Design the upper deck of a quadcopter's hub; 100 a year. Datum: hub centre, x right, y to the tail, mm.

- Four arm roots lie under it at 45°, from radius 54: M3 at radii 60 and 100.
- Hub spacers, M3: (±26, −82), (±72, −22), (±72, 36), (±40, 78).
- Power board, M3: (±22.5, 26), (±22.5, 79).
- Parachute launcher, a 70 tube at (0, 125): M3 feet at (±32, 101).
- Battery sockets at (±53, 103): body 16 x 8.2, M2.5 screws 22 apart along x.
- Canopy, M3 driven from above with no access below: (±15, −91), (±33, 93).
- Autopilot's rubber balls, neck 5.5: (±14, −33), (±14, 1).
- Telemetry radio, 52 x 26, taped on by its rim at (0, −66).

Leads must come up near the nose, the middle and the tail. A lower plate lies 30 mm beneath. Each rotor lifts 24.5 N at radius 430, so the pair of plates carries that bending. Keep it light.

The two plates work as the skins of a sandwich. One arm's bending, 24.5 × 0.43 = 10.5 N m over 31 mm, puts about 340 N into the plane of this plate. At an outer root screw the lobe is 20 mm wide. Less its hole, 16.7 × 1.2 = 20 mm², so even the whole force gives only 17 MPa.

So 1.2 mm of 7075-T6 is enough, cut by laser, which makes every window in the same pass and needs no tooling. The outline is a 200 mm disc with four lobes over the roots and a tail 140 mm wide for the sockets, notched round the launcher. I cut windows between the arms to save mass, but keep solid bands along the roots.

Three rounded windows let the leads through. An M3 thread in 1.2 mm would have only 2.4 turns, so the canopy's four holes are 4.2 mm seats for clinch nuts, drilled and reamed in a jig after cutting. The plate is then anodised. The nuts must be of the hardened kind made for stainless sheet, since 7075-T6, at about 150 HB, is too hard for common ones.

The model, in CadQuery:

```python
"""Top plate."""

import cadquery as cq
from math import cos, radians, sin

ARM_ANGLES = (315, 225, 135, 45)
SHEET = 1.2
M3_CLEAR = 3.3
M25_CLEAR = 2.8
ROOT_SCREWS = (60, 100)
TOP_R = 100
LOBE_W = 20
LOBE_TO = 106
TAIL_W, TAIL_TO = 140, 111
HUB_SPACERS = [(s * x, y) for x, y in ((26, -82), (72, -22), (72, 36), (40, 78)) for s in (1, -1)]
ROOT_HOLES = [(r * cos(radians(a)), r * sin(radians(a))) for a in ARM_ANGLES for r in ROOT_SCREWS]
CLINCH_D = 4.2
TOP_WAY, ARM_WAY, PACK_WAY, WAY_R = (9, -51, -38), (26, 8, 19), (17.5, 74, 84.5), 4
SOCKET_X, SOCKET_Y, SOCKET_HOLES = 53, 103, 22  # XT60 panel socket
NOSE_SCREWS = [(15, -91), (-15, -91)]
TAIL_SCREWS = [(33, 93), (-33, 93)]
POWER_Y = 52.5
POWER_HOLES = [(x, y) for y in (-26.5, 26.5) for x in (22.5, -22.5)]
POWER_SCREWS = [(x, POWER_Y + y) for x, y in POWER_HOLES]
PILOT_Y = -16
PILOT_DAMPERS = [(x, PILOT_Y + y) for x in (14, -14) for y in (-17, 17)]
BALL_NECK = 5.5
RADIO_Y = -66
CHUTE_D = 70
CHUTE_Y = 125
CHUTE_FEET = [(32, 101), (-32, 101)]


def holes(body, d, points):
    return body.pushPoints(points).circle(d / 2).cutBlind(SHEET)


def span(x0, x1, y0, y1, r):
    """A rounded rectangle between two x and two y, as thick as the sheet."""
    return (
        cq.Workplane("XY")
        .center((x0 + x1) / 2, (y0 + y1) / 2)
        .rect(abs(x1 - x0), abs(y1 - y0))
        .extrude(SHEET)
        .edges("|Z")
        .fillet(r)
    )


def outline(points, r):
    """A polygon with all its corners rounded."""
    return cq.Workplane("XY").polyline(points).close().extrude(SHEET).edges("|Z").fillet(r)


def lead_window(sizes):
    w, y0, y1 = sizes
    return span(-w, w, y0, y1, WAY_R)


plate = cq.Workplane("XY").circle(TOP_R).extrude(SHEET)
lobe = span(LOBE_TO - 30, LOBE_TO, -LOBE_W / 2, LOBE_W / 2, 5)
for angle in ARM_ANGLES:
    plate = plate.union(lobe.rotate((0, 0, 0), (0, 0, 1), angle))
plate = plate.union(span(-TAIL_W / 2, TAIL_W / 2, 60, TAIL_TO, 6))
plate = holes(plate, CHUTE_D + 1, [(0, CHUTE_Y)])

for s in (1, -1):
    plate = (
        plate
        .cut(outline([(s * 36, -19), (s * 60, -43), (s * 64, -13), (s * 64, 27), (s * 60, 43), (s * 36, 19)], 3))
        .cut(outline([(s * 70, -13), (s * 91, -13), (s * 91, 13), (s * 86, 27), (s * 70, 27)], 3))
        .cut(outline([(s * 71, -30), (s * 88, -20), (s * 79, -52), (s * 68, -46)], 2))
        .cut(outline([(s * 30, -47), (s * 54, -71), (s * 30, -71)], 3))
        .cut(span(s * 20, s * 31, -26, -5, 4))
        .cut(span(s * SOCKET_X - 8.2, s * SOCKET_X + 8.2, SOCKET_Y - 4.3, SOCKET_Y + 4.3, 0.6))
    )
for window in (TOP_WAY, ARM_WAY, PACK_WAY):
    plate = plate.cut(lead_window(window))
plate = (
    plate
    .cut(span(-26, 26, 33, 68, 8))
    .cut(span(-14, 14, -26, -6, 6))
    .cut(span(-20, 20, RADIO_Y - 8, RADIO_Y + 8, 5))
)

plate = holes(plate, M3_CLEAR, ROOT_HOLES + HUB_SPACERS + POWER_SCREWS + CHUTE_FEET)
plate = holes(plate, BALL_NECK, PILOT_DAMPERS)
plate = holes(plate, CLINCH_D, NOSE_SCREWS + TAIL_SCREWS)
plate = holes(plate, M25_CLEAR, [(s * SOCKET_X + t * SOCKET_HOLES / 2, SOCKET_Y) for s in (1, -1) for t in (1, -1)])

result = plate
```
